We need the short feeler that sticks out beside the mouth of a toy spider, one on each side, 200,000 a year. It doesn't move. It sits in a notch in the lower body's wall, which is 2.35 mm thick there. The notch is 3.4 mm wide at its floor, 21.5 mm above the ground, and opens upward by 3 degrees a side. The wall's outer face is flat over a width of 7.6 mm. The upper body comes down over the notch at 33.9 mm.

Behind the wall there are 2.5 mm free, up to 26.5 mm above the ground. Above that, a screw head leaves only 0.6 mm. Outside, stay within 45 mm of the wall, and keep the tip at least 10 mm off the ground. A child may lift the whole toy, 3.5 N, by the tip. It should look like a small jointed leg with a claw, glossy black, and assembly should need no tool.

The wall and the upper body already close the notch on every side, so the feeler can be trapped with no screw or glue. A neck 3.2 mm wide at its top and about 3.45 at its foot goes into the notch with a light push. A 6 mm wide head behind the wall and the shoulder in front leave a 2.6 mm gap for the 2.35 mm wall. The neck's top at 33.6 mm lies 0.3 mm under the upper body. To join the head, the neck stands 0.6 mm out behind the wall. Above 26.5 mm that would take all the room there is, and it would touch the screw head. So above 26 mm, where the head ends, the neck's back is flush with the wall.

I mould it in ABS, which comes glossy from the tool. The shape is symmetrical about its middle plane, so one piece serves both sides. It is widest at its parting line and hollow from below, against sink marks. Where the claw begins, the back steps up by 3 mm. If the hollow ran on level there, up to 4.8 mm of plastic would lie over it, against side walls of about 2 mm, and would sink in the gloss. So the hollow rises to about 2 mm under the claw's back, but only from 2 mm beyond the claw's start: a hollow that rose sooner would break out through the step.

The claw ends 12 mm above the ground, about 36 mm from the wall. Lifted sideways by the tip, the neck sees 3.5 × 36 = 126 N mm on a section 12.1 high and 3.2 thick, about 6 MPa. ABS takes that easily.

The model, in build123d:

```python
"""Palp. A short feeler; its neck drops into a notch of the belly, and the shell keeps it there.
z = 0 is the ground; x runs outward, and the shoulder meets the wall at x = -20.2."""

import math
from build123d import *

DRAFT = 0.6
PALP_TIP_Z = 12
PALP_ROOT = [(-20.2, 26, 33.6, 3.6, 3.4, 0.8), (-11.5, 26, 33.9, 3.6, 3.4, 0.8)]
PALP_SHIN = [(-12, 26, 33, 2.8, 2.5, 0.8), (-1.5, 27, 33.8, 2.8, 2.5, 0.8)]
PALP_CLAW = [(-2.5, 27, 36.8, 3.4, 2.9, 1), (3, 25.5, 35, 3.2, 2.7, 1.1), (8, 21.5, 30.6, 2.7, 2.3, 1.3), (12.5, 14.5, 23, 2.1, 1.8, 1.4), (16.5, 5, 11, 1.5, 1.3, 1.4)]
PALP_UNDER = [(-2.5, 24), (4, 22), (9, 17.5), (12.3, 12)]
PALP_FOOT, PALP_NECK, PALP_GRIP = 21.5, 3.2, 2.6


def tan(degrees):
    return math.tan(math.radians(degrees))


def grown(points, by):
    """The polygon with every side moved outward."""
    sides = list(zip(points, points[1:] + points[:1]))
    sense = math.copysign(1, sum(a[0] * b[1] - a[1] * b[0] for a, b in sides))
    normals = [Vector(b[1] - a[1], a[0] - b[0]).normalized() * sense for a, b in sides]
    return [tuple(Vector(p) + (m + n) * (by / (1 + m.dot(n))))[:2] for p, m, n in zip(points, normals[-1:] + normals, normals)]


def prism(points, root, tip, draft=DRAFT):
    """A wall or pocket along z: the polygon at its tip, and wider toward its root by the draft."""
    ends = ((grown(points, abs(tip - root) * tan(draft)), root), (points, tip))
    return Solid.make_loft([Wire.make_polygon([(x, y, z) for x, y in outline]) for outline, z in ends], ruled=True)


def block(x0, x1, y0, y1, root, tip, draft=DRAFT):
    return prism([(x0, y0), (x1, y0), (x1, y1), (x0, y1)], root, tip, draft)


def across(sketch, half):
    """A side view, x and z, drawn out to both sides."""
    return Solid.extrude(Plane.XZ.offset(half) * sketch.face(), (0, 2 * half, 0))


def limb(rows, ruled=False, flank=1.1):
    """A length of leg: widest at its parting line, with a rounded back. Its underside is cut afterwards."""
    rings = []
    for x, part, top, wide, narrow, crown in rows:
        low, foot, shoulder = part - 45, wide - 45 * tan(flank), top - crown
        sides = Wire.make_polygon([(x, -narrow, shoulder), (x, -wide, part), (x, -foot, low), (x, foot, low), (x, wide, part), (x, narrow, shoulder)], close=False)
        back = Edge.make_bezier(*[(x, narrow * k, shoulder + crown * rise) for k, rise in ((1, 0), (0.97, 0.85), (0.7, 0.95), (0, 1.25), (-0.7, 0.95), (-0.97, 0.85), (-1, 0))])
        rings.append(Wire([*sides.edges(), back]))
    return Solid.make_loft(rings, ruled)


def channel(rows):
    """The room inside a leg, open below."""
    foot = lambda top, half: half + top * tan(DRAFT)
    return Solid.make_loft([Wire.make_polygon([(x, -half, top), (x, half, top), (x, foot(top, half), 0), (x, -foot(top, half), 0)]) for x, top, half in rows], ruled=True)


root = PALP_ROOT[0][0]
with BuildSketch() as side_view:
    with BuildLine():
        Spline(*PALP_UNDER)
        Polyline(PALP_UNDER[-1], (20, PALP_TIP_Z), (20, 40), (root + 0.2, 40), (root, PALP_ROOT[0][1]), (root + 0.1, PALP_FOOT), (PALP_ROOT[1][0], PALP_FOOT + 0.5), PALP_UNDER[0])
    make_face()
with BuildPart() as palp:
    add([limb(PALP_ROOT, True), limb(PALP_SHIN, True), limb(PALP_CLAW)])
    add(across(side_view.sketch, 10), mode=Mode.INTERSECT)
    add(channel([(root + 1.6, 31.5, 1.2), (-0.5, 32, 1.2), (-0.2, 34.3, 1.2), (3, 32.6, 1.2), (8, 27.8, 0.9), (10.5, 23, 0.7)]), mode=Mode.SUBTRACT)  # rises 2 mm behind the claw's step
    add(block(root - PALP_GRIP - 0.4, root + 0.5, -PALP_NECK / 2, PALP_NECK / 2, PALP_FOOT, 33.6))
    add(block(root - 5, root - PALP_GRIP + 0.2, -4, 4, 35, 26), mode=Mode.SUBTRACT)  # flush with the wall, clear of the screw head
    add(block(root - PALP_GRIP - 1.6, root - PALP_GRIP, -3, 3, PALP_FOOT, 26))  # head behind the belly's wall

result = palp.part
```
